Wanted: the closed end of the gas muscle in each digit of a prosthetic hand. It seals the tube and fixes it in the fingertip, yet must let go when a muscle is worn. We need 100 a year.

Datum: a shoulder inside the fingertip, square to the muscle's axis.

- Before the shoulder the bore is 9.8 mm; beyond it, 4.7 mm and 5.2 mm deep.
- An M2 set screw enters from the side, 2.5 mm beyond the shoulder. The side of the muscle's cloth sleeve that stretches must lie on the digit's back, but the plug may be crimped in at any angle.
- Tube: latex, 8 mm outside, 6 mm inside, held by a crimped ring 5 mm long that closes it to 8 mm at its end and to 9 mm over a cloth sleeve.
- At 3.5 bar the muscle pushes toward the tip with 17.6 N; vented, it must stay in place.

Push and retention are kept apart. A flange 8 mm in diameter and 1 mm thick lies on the shoulder and carries the 17.6 N over about 33 mm², or 0.5 MPa. The screw only keeps the plug from drawing back.

For the screw, a nose 4.4 mm in diameter and 5 mm long has a groove 2.15 mm wide, down to 2.4 mm. It runs all round, so the plug may be crimped in at any angle, and the muscle is turned until its stretching side lies on the digit's back before the screw goes down. The screw goes down onto its floor and stands 1 mm deep in it; backed out, it frees the muscle.

On the other side a solid spigot 6 mm long enters the tube. Its 6.2 mm neck ends in a 6.9 mm tooth under the crimped ring, and the end tapers to 5.4 mm.

All of this is round, so it is turned from acetal bar in one set-up, nose first.

The part in CadQuery (millimetres):

```python
"""Plug. The muscle's blind end, held in the fingertip by a set screw in its groove.

X is the muscle's axis and points to the fingertip. x = 0 is the flange's face toward the tube; the fingertip's shoulder lies at x = 1.
"""

import cadquery as cq

TUBE_D = 8
PLUG_SPIGOT = 6
SEAL_NECK, SEAL_D, TOOTH_D, TOOTH_LAND, SEAL_LEAD = 3, 6.2, 6.9, 0.5, 5.4  # the neck's length and diameter, the tooth, the end's diameter
PLUG_FLANGE, PLUG_NOSE, PLUG_NOSE_D = 1, 5, 4.4
PLUG_PIN, PLUG_GROOVE, PLUG_GROOVE_D = 3.5, 2.15, 2.4  # the set screw's groove runs all round


def spigot(length):
    """Corners (x, radius) of a spigot for the latex tube, from its flange on."""
    return (0, SEAL_D / 2), (SEAL_NECK, SEAL_D / 2), (SEAL_NECK, TOOTH_D / 2), (SEAL_NECK + TOOTH_LAND, TOOTH_D / 2), (length, SEAL_LEAD / 2)


def groove(middle, width, outer, floor):
    return (middle - width / 2, outer / 2), (middle - width / 2, floor / 2), (middle + width / 2, floor / 2), (middle + width / 2, outer / 2)


PLUG_PROFILE = (*((-x, r) for x, r in reversed(spigot(PLUG_SPIGOT))), (0, TUBE_D / 2), (PLUG_FLANGE, TUBE_D / 2), (PLUG_FLANGE, PLUG_NOSE_D / 2),
                *groove(PLUG_PIN, PLUG_GROOVE, PLUG_NOSE_D, PLUG_GROOVE_D),
                (PLUG_FLANGE + PLUG_NOSE - 0.5, PLUG_NOSE_D / 2), (PLUG_FLANGE + PLUG_NOSE, PLUG_NOSE_D / 2 - 0.5))

plug = (
    cq.Workplane("XY")
    .polyline([(-PLUG_SPIGOT, 0), *PLUG_PROFILE, (PLUG_PROFILE[-1][0], 0)])
    .close()
    .revolve(360, (0, 0, 0), (1, 0, 0))
)

result = plug
```
